Please design the lid of the sensor tower on a spraying drone. It carries four cameras that look out toward the corners, and a compass.

The tower below ends in a rounded square, 104.3 mm across with 44 mm corner radii and a 2.2 mm wall; its sides lean inward by 1.7°. Take that edge as z = 0. The cameras are 11.9 mm round and reach 18 mm inward. Their axes are level, at z 10, on the diagonals. The compass, 22 × 22 × 5 mm, is glued as high as possible under the roof, away from the power leads, and tolerates no magnetic metal nearby. The cap is never opened in service. It sees sun, rain and spray, but no load beyond handling. 20,000 a year.

No load, full sun and a compass that rules out steel: a moulded ASA cap, glued to the tower, needs no screws. Its 2.6 mm wall covers the tower's 2.2 mm edge and gives the glue a full face.

The sides continue the tower's 1.7° lean, which also serves as draft. They rise 17 mm before the top edge slopes in. A 12 mm camera hole at z 10 then has 4 mm of wall below it and 1 mm above. The holes are drilled after moulding, as four sideways openings would each need a slide. The rounded corners face the diagonals, so every drill meets the wall almost squarely.

The roof is 2.4 mm thick and its top lies at z 22, so the compass hangs from z 19.6. Inside corners have 1.3 mm radii.

The model, in CadQuery:

```python
"""Tower cap, drawn in the drone's frame: the tower's edge, z = 0 in the brief, lies at z 953, and the tower's middle at x 0, y -290."""

import math
import cadquery as cq

WALL_ROOT = 1.3


def sin(degrees):
    return math.sin(math.radians(degrees))


def cos(degrees):
    return math.cos(math.radians(degrees))


def tan(degrees):
    return math.tan(math.radians(degrees))


def polar(radius, degrees):
    return radius * cos(degrees), radius * sin(degrees)


TOWER_Y, TOWER_FOOT, TOWER_FLATS, TOWER_CORNER, TOWER_TAPER, TOWER_SEAM, TOWER_TOP_Z = -290, 789, 114, 49, 1.7, 953, 975
CAMERA_Z, CAMERA_D, CAMERA_R = 963, 12, 56


def tower_plan(z, inset=0):
    half = TOWER_FLATS / 2 - (z - TOWER_FOOT) * tan(TOWER_TAPER) - inset
    return cq.Sketch().rect(2 * half, 2 * half).vertices().fillet(half - TOWER_FLATS / 2 + TOWER_CORNER)


def tower_block(start, end, draft, inset=0):
    """The tower's plan at start, extruded up to end and narrowing by draft."""
    return (
        cq.Workplane("XY", origin=(0, TOWER_Y, start))
        .placeSketch(tower_plan(start, inset))
        .extrude(end - start, taper=draft)
    )


def tower_cap_moulding():
    shoulder, ceiling = TOWER_TOP_Z - 6, TOWER_TOP_Z - 2.4
    outside = tower_block(TOWER_SEAM, TOWER_TOP_Z - 5, TOWER_TAPER).union(
        tower_block(TOWER_TOP_Z - 5, TOWER_TOP_Z, 42)
    )
    inside = (
        tower_block(TOWER_SEAM, shoulder, TOWER_TAPER, 2.6)
        .union(tower_block(shoulder, ceiling, 42, 2.6))
        .edges()
        .filter(lambda e: min(abs(e.Center().z - z) for z in (shoulder, ceiling)) < 0.01)
        .fillet(WALL_ROOT)
    )
    return outside.cut(inside)


cap = tower_cap_moulding()

for a in range(45, 360, 90):
    x, y = polar(CAMERA_R, a)
    mouth = cq.Plane(origin=(x, TOWER_Y + y, CAMERA_Z), xDir=(0, 0, 1), normal=(*polar(-1, a), 0))
    cap = cap.cut(cq.Workplane(mouth).circle(CAMERA_D / 2).extrude(9))

result = cap
```
